Each arm of a two-armed robot hangs on a joint module, and this part holds that module in the torso frame. Take x outward from the robot's middle plane, and y and z from the arm's axis.

- Module: 74 mm across, put in from inside, with its mounting face at x = 102. Its 57 mm output comes through to x = 109, where the turning arm begins: as wide as the output up to x = 113, and wider beyond. Twelve M3 screws on a 68 mm circle hold it from outside.
- Frame: two plates with inner faces at y = ±48. Each has 4.5 mm holes at x = 99.5, z = ±28 and ±40, and a 4 mm dowel hole at z = 0.
- A 2 mm cover with a 60 mm hole for the output lies flat on the outer face, screwed on with M3 at y = ±38, z = 17.

Up to 120 N m of twist about the axis, and about as much bending when a loaded arm is held out sideways. One shape must serve left and right; that makes 300 a year.

Three hundred a year of a flat, square piece with one good bore suits the mill: 6061-T6, 96 × 96 × 17 mm, machined from both sides, with its edges tapped in a jig.

The outer face stops at 108.5, half a millimetre short of the turning arm. The cover lies flat on it, so the twelve M3 heads are sunk in the 6.5 mm lip that the module is drawn against. Behind the lip the 74.05 mm bore runs out to the inner face and guides the module.

The frame's screws go into the edges. At z = ±28 and ±40 they miss the bore and get 12 mm of thread. On the axis only 11 mm of wall is left, so the dowel holes there stop at 9. A dowel on each side takes the twist: 120 / 0.096 = 1,250 N, or 99 MPa in a 4 mm pin. The piece is the same front and rear, so half a turn makes it the other side's.

CAD program (FreeCAD, mm):

```python
"""Shoulder block. Holds an arm's first module between the spine plates. Here z counts from the hip, so the arm's axis lies at z = 405."""

import math
import FreeCAD as App
import Part
from FreeCAD import Vector

SHOULDER_Z = 405
ARM1_X = 109  # output face of the first arm axis
METRIC = {2: (0.4, 2.4, 4.4, 3.8, 1.5), 2.5: (0.45, 2.9, 5, 4.5, 2), 3: (0.5, 3.4, 6, 5.5, 2.5), 4: (0.7, 4.5, 8, 7, 3),
          5: (0.8, 5.5, 9.5, 8.5, 4), 6: (1, 6.6, 11, 10, 5), 8: (1.25, 9, 14, 13, 6)}
SINK = 0.2  # a sunk head lies this far under the face
FIT = 0.05
DOWEL_TIGHT = -0.02
LEAD_IN = 0.5  # the chamfer at the mouth of a pilot's or a bearing's bore
SPINE_DOWEL = (4, 10)
G20 = dict(od=74, pcd=68, bolts=12, m=3, nose=7, out=57)
RUNNING_GAP = 0.5
SPINE_Y = 48
SHOULDER_BLOCK = (96, 17)
X = Vector(1, 0, 0)


def rod(d, length, origin, direction):
    """A cylinder that starts at the origin and runs along the direction."""
    return Part.makeCylinder(d / 2, length, origin, direction)


def lip(gear):
    """Thickness of the wall that a module is bolted to."""
    return gear["nose"] - RUNNING_GAP


def lead_in(d, origin, direction):
    """Chamfers the mouth of a bore that goes in along the direction."""
    return Part.makeCone(d / 2 + LEAD_IN, d / 2, LEAD_IN, origin, direction)


def bolt_holes(points, m, thickness):
    """Clearance holes along x, counterbored on the head's side."""
    holes = []
    for p in points:
        holes.append(rod(METRIC[m][1], thickness, p, X))
        holes.append(rod(METRIC[m][2], m + SINK, p + X * (thickness - m - SINK), X))
    return holes


SHOULDER_FACE = ARM1_X - RUNNING_GAP
SPINE_BOLTS = [(SHOULDER_FACE - 9, SHOULDER_Z + z) for z in (-40, -28, 28, 40)]
SPINE_DOWELS = [(SHOULDER_FACE - 9, SHOULDER_Z)]
ARMHOLE_SCREWS = [(y, SHOULDER_Z + 17) for y in (-38, 38)]

h, t = SHOULDER_BLOCK
part = Part.makeBox(t, 2 * SPINE_Y, h, Vector(SHOULDER_FACE - t, -SPINE_Y, SHOULDER_Z - h / 2))

# The pilot recess, the hole for the output and the sunk bolt circle that take a module
mouth = Vector(SHOULDER_FACE - t, 0, SHOULDER_Z)
mount = Vector(ARM1_X - G20["nose"], 0, SHOULDER_Z)
part = part.cut(rod(G20["od"] + FIT, t - lip(G20), mouth, X))
part = part.cut(rod(G20["out"] + 1, lip(G20), mount, X))
part = part.cut(lead_in(G20["od"] + FIT, mouth, X))

angles = [2 * math.pi * k / G20["bolts"] for k in range(G20["bolts"])]
circle = [mount + Vector(0, math.sin(a), math.cos(a)) * (G20["pcd"] / 2) for a in angles]
holes = bolt_holes(circle, G20["m"], lip(G20))

for end in (-1, 1):
    inward = Vector(0, -end, 0)
    for x, z in SPINE_DOWELS:
        holes.append(rod(SPINE_DOWEL[0] + DOWEL_TIGHT, 9, Vector(x, end * SPINE_Y, z), inward))
    for x, z in SPINE_BOLTS:
        holes.append(rod(4, 12, Vector(x, end * SPINE_Y, z), inward))
for y, z in ARMHOLE_SCREWS:
    holes.append(rod(3, 9, Vector(SHOULDER_FACE, y, z), -X))

result = part.cut(holes).removeSplitter()
Part.show(result)
```
